- Ledge over the control panel in the tail of a robot. It must stiffen the cut edge of the shell and keep fingers from a skirt that moves up and down just above.
- Datum: wheel axis for y, floor for z.
- Shell: ABS, 2 to 5 mm thick. In plan the tail is an arc of 600 mm radius, rearmost at y 325. It runs into corners of 155 mm radius centred at x ±95, y 160. This is the outline at z 150; above that the wall leans inward by 1°.
- The cut edge lies at z 199 and runs across the tail and round each corner to 55° from straight back, where it turns down with a 4 mm radius.
- Control panel: outer face at y 300 across the tail, 142 mm from the corner centres at its angled ends; top at z 194, except for a stem 120 mm wide in the middle that runs on up to z 267.
- Skirt: 14 to 16 mm inside the shell's outline, down to z 203.
- 200 a year.

The shell's edge is thin and long, and a hand at the buttons will lean on it. A flat band bonded under it makes an angle section of the two. I cut it from 3 mm black ABS sheet, because like plastics bond well and the shape is flat.

The band is about 19 mm wide and follows the shell, with its inner edge 20 mm inside the outline. The skirt's inner face is 16 mm in, so the ledge covers the skirt from below with 4 mm to spare. At the corners it also reaches over the panel. In the middle of the tail it passes the panel's stem with a slit of 2 to 5 mm, too narrow for a finger.

Its underside is at z 196, 2 mm above the panel's top edge. Each end stops 4 mm short of the cut's end, where the edge begins to curve down and would no longer meet a flat ledge.

CAD program (OpenSCAD, mm):

```openscad
// Bay roof. Bonded under the routed edge of the tail's notch, it stiffens that edge, reaches over the tail panel and keeps fingers from the deck's skirt.
//
// Here z = 0 is its underside, which lies 196 above the floor; x and y are the robot's.

$fn = 96; // steps in each arc of the plan

WIDTH = 500; // plan at half height
LENGTH = 650;
WAIST_Z = 150;
END_R = 600;
CORNER_R = 155;
SKIN = 3;
DRAFT = 1;
WINDOW_R = 4;
BAY_Z = 199;
BAY_SIDE = [-72, 40];
BAY_ROOF_W = 20;
CHEEK_TURN = 40;
CHEEK_OUT = 142;
END_Y = END_R - LENGTH / 2; // centre of the nose's arc
CORNER_X = WIDTH / 2 - CORNER_R;
BLEND = asin(CORNER_X / (END_R - CORNER_R)); // where the end arc meets the corner
CORNER_Y = (END_R - CORNER_R) * cos(BLEND) - END_Y;

// The point of the plan whose normal is turned so far from the nose toward +x, standing out from the waist.
function on_nose(turn, out = 0) =
    abs(turn) <= BLEND
        ? [(END_R + out) * sin(turn), END_Y - (END_R + out) * cos(turn)]
        : [sign(turn) * CORNER_X + (CORNER_R + out) * sin(turn),
           -CORNER_Y - (CORNER_R + out) * cos(turn)];

// Three arcs round the nose.
function nose_line(sweep, out) =
    let (turns = [-sweep, -BLEND, BLEND, sweep])
    concat(
        [for (k = [0 : 2], i = [0 : $fn - 1])
            on_nose(turns[k] + (turns[k + 1] - turns[k]) * i / $fn, out)],
        [on_nose(sweep, out)]
    );

// The body's outline from above.
module plan(out) {
    nose = nose_line(90, out);
    polygon(concat(nose, [for (p = nose) -p]));
}

// How far the drafted wall stands out from the waist at this height.
function lean(z) = (WAIST_Z - z) * tan(DRAFT);

// A point off the outer face of a cheek of the tail panel, so far along it toward the flank and so far out from it.
function cheek(side, along = 0, out = 0) = [
    side * (CORNER_X + (CHEEK_OUT + out) * sin(CHEEK_TURN) + along * cos(CHEEK_TURN)),
    CORNER_Y + (CHEEK_OUT + out) * cos(CHEEK_TURN) - along * sin(CHEEK_TURN)
];

module roof() {
    end = BAY_SIDE[1] - WINDOW_R;
    linear_extrude(height = SKIN)
        intersection() {
            difference() {
                plan(lean(BAY_Z));
                plan(-BAY_ROOF_W);
            }
            polygon([
                cheek(1, end, -BAY_ROOF_W),
                cheek(1, end, CORNER_R),
                cheek(-1, end, CORNER_R),
                cheek(-1, end, -BAY_ROOF_W)
            ]);
        }
}

roof();
```
